Design the pinion that takes a servo motor's torque to the first gear of a welding robot's turning axis. Measured from the motor's flange, the shaft is 14 mm in diameter and 32 long with a 5 mm parallel key from 8 to 30; the mating wheel has 68 teeth of module 2, lies between 18 and 32, and runs at a centre distance of 86. The pinion turns in grease at up to 3,100 rpm in both directions with 7 N m at peak, goes in with the motor through a 44 mm bore that ends at 37, must stay clear of the motor's 3 mm pilot, and is needed 500 times a year.

Centre distance and module fix the teeth: 2 × 86 / 2 − 68 = 18. The tip diameter is then 40, which passes the 44 mm bore.

At 7 N m the tooth force is 390 N (7 / 0.018), and bending at the root is only about 45 MPa (390 / (14 × 2 × 0.31)). Wear decides instead, since this is the fast gear of the pair. I turn the blank from 16MnCr5, broach the keyway, drill and tap the hole for the set screw, hob the teeth, case-harden with that thread masked, and grind the bore.

The teeth are 16 wide, 1 mm past the wheel at each side, so the whole wheel face stays in mesh if the motor sits slightly high or low. A hub 28 in diameter and 10 long points toward the motor and ends 7 mm from its flange. It carries an M4 set screw opposite the keyway, which stops the pinion creeping along the shaft; the key takes the torque. Between keyway and tooth root 6 mm of steel remain.

The model, in CadQuery:

```python
"""Pinion of the robot's turning axis, J1, drawn about its own axis.

Heights count from the floor under the robot: the motor's flange lies at z = 232, and its shaft points down, toward -z.
"""

import math
import cadquery as cq

BACKLASH = 0.06
J1_MODULE = 2
J1_PINION_TEETH = 18
J1_GEAR_Z = 200
J1_GEAR_WIDTH = 14
SHAFT_D, SHAFT_KEY = 14, 5
SET_SCREW = 4
LEAD = 0.5


def polar(r, angle):
    return r * math.cos(math.radians(angle)), r * math.sin(math.radians(angle))


def gear_gap(module, teeth, start, end):
    """The gap of an involute gear of 20 degrees, about the x axis."""
    pitch, involute = module * teeth / 2, lambda a: math.tan(a) - a
    base, root, tip = pitch * math.cos(math.radians(20)), pitch - 1.25 * module, pitch + 1.3 * module
    half_gap = lambda r: math.degrees(math.pi / teeth / 2 + BACKLASH / pitch / 2 - involute(math.radians(20)) + involute(math.acos(min(base / r, 1))))
    radii = [base + (tip - base) * k / 4 for k in range(5)]
    low, high = [[polar(r, way * half_gap(r)) for r in radii] for way in (-1, 1)]
    feet = [polar(root, way * half_gap(base)) for way in (-1, 1)]
    return (
        cq.Workplane("XY", origin=(0, 0, start))
        .moveTo(*feet[0])
        .lineTo(*low[0])
        .spline(low[1:], includeCurrent=True)
        .lineTo(*high[-1])
        .spline(high[-2::-1], includeCurrent=True)
        .lineTo(*feet[1])
        .close()
        .extrude(end - start)
    )


def keyway_top(d, key):
    return d / 2 + round(0.45 * key, 1)


def tip_d(module, teeth):
    return module * (teeth + 2)


J1_GEAR_TOP = J1_GEAR_Z + J1_GEAR_WIDTH
J1_PINION_HUB, J1_PINION_TOP = 28, J1_GEAR_TOP + 11

bottom, shoulder = J1_GEAR_Z - 1, J1_GEAR_TOP + 1
tip_r, hub_r, bore_r = tip_d(J1_MODULE, J1_PINION_TEETH) / 2, J1_PINION_HUB / 2, SHAFT_D / 2

# The turned blank, with chamfered ends
pinion = (
    cq.Workplane("XZ")
    .polyline([
        (tip_r - LEAD, bottom),
        (tip_r, bottom + LEAD),
        (tip_r, shoulder),
        (hub_r, shoulder),
        (hub_r, J1_PINION_TOP - LEAD),
        (hub_r - LEAD, J1_PINION_TOP),
        (bore_r + LEAD, J1_PINION_TOP),
        (bore_r, J1_PINION_TOP - LEAD),
        (bore_r, bottom + LEAD),
        (bore_r + LEAD, bottom),
    ])
    .close()
    .revolve(360, (0, 0, 0), (0, 1, 0))
)

# Keyway
keyway = (
    cq.Workplane("XY", origin=(0, 0, bottom))
    .box(keyway_top(SHAFT_D, SHAFT_KEY), SHAFT_KEY, J1_PINION_TOP - bottom, centered=(False, True, False))
)
pinion = pinion.cut(keyway)

# Set screw
set_screw = (
    cq.Workplane("YZ", origin=(-hub_r, 0, J1_PINION_TOP - 5))
    .circle(SET_SCREW / 2)
    .extrude(hub_r - bore_r + 1)
)
pinion = pinion.cut(set_screw)

# Teeth; one tooth stands on the x axis
gap = gear_gap(J1_MODULE, J1_PINION_TEETH, bottom, shoulder)
for k in range(J1_PINION_TEETH):
    pinion = pinion.cut(gap.rotate((0, 0, 0), (0, 0, 1), (k + 0.5) * 360 / J1_PINION_TEETH))

result = pinion
```
